On a small four-wheeled robot, this piece passes torque from the axle to a removable wheel rim.

Requirements:
- The axle offers a 4.96 mm spigot in front of a shoulder. A 2 mm pin, 10 mm long, crosses it 2.5 mm from that shoulder.
- The rim has a hexagonal pocket, 12.1 mm across flats and 4 mm deep, with 1.5 mm corner radii. The pocket's mouth is 1 mm from the axle's shoulder and its floor 5 mm.
- A nut beyond the rim presses rim, hub and shoulder together.
- Peak torque is 1 N m in both directions.
- The wheel comes off by hand once its nut is off, and the pin must not escape while the wheel is on.
- 240 a year, for dry dusty use.

The rim's pocket calls for a 12 mm hexagon, and bar is sold in that size. Turning from hexagon bar leaves only the ends, bore, corners and cross hole to cut. The corners are turned down to 13.2 mm, because the pocket's rounded corners would otherwise foul them.

The piece is 5 mm thick: 4 mm in the pocket and 1 mm back to the axle's shoulder, so the nut clamps the whole stack. The bore is reamed to 5 mm for the 4.96 mm spigot.

The cross hole is 2.05 mm and runs from flat to flat. The 10 mm pin ends 1 mm inside each flat, and the pocket's walls close both ends of the hole.

At 1 N m each half of the pin presses with about 133 N on 5 mm² of wall, or 27 MPa. Plain 6061 is strong enough for that.

The model, in CadQuery:

```python
"""Hub. z runs outward along the axle, whose shoulder is at z = 23."""

import math

import cadquery as cq

LEAD_IN = 0.3
HUB_Z, HUB_T, HUB_HEX, HUB_CORNERS, HUB_BORE, HUB_PIN_HOLE = 23, 5, 12, 13.2, 5, 2.05  # 12 mm model-car hexagon
HUB_PIN_Z = HUB_Z + HUB_T / 2
AXLE_END = 36.3
HUB_OUTSIDE = [(HUB_HEX - 0.4, HUB_Z), (HUB_CORNERS, HUB_Z + 0.5), (HUB_CORNERS, HUB_Z + HUB_T - 0.5), (HUB_HEX - 0.4, HUB_Z + HUB_T)]
HUB_INSIDE = [(HUB_BORE + 0.6, HUB_Z), (HUB_BORE, HUB_Z + LEAD_IN), (HUB_BORE, HUB_Z + HUB_T)]


def half_section(outside, inside):
    """The section of a turned piece, from lists of (diameter, z) that both rise in z."""
    points = [(d / 2, z) for d, z in [*outside, *reversed(inside)]]
    return cq.Workplane("XZ").polyline(points).close()


def hexagon(flats):
    return cq.Workplane("XY").transformed(rotate=(0, 0, 30)).polygon(6, flats / math.cos(math.radians(30)))


pin_hole = cq.Workplane("YZ", origin=(0, 0, HUB_PIN_Z)).circle(HUB_PIN_HOLE / 2).extrude(HUB_HEX, both=True)

hub = (
    half_section(HUB_OUTSIDE, HUB_INSIDE)
    .revolve(360, (0, 0, 0), (0, 1, 0))
    .intersect(hexagon(HUB_HEX).extrude(AXLE_END))
    .cut(pin_hole)
)

result = hub
```
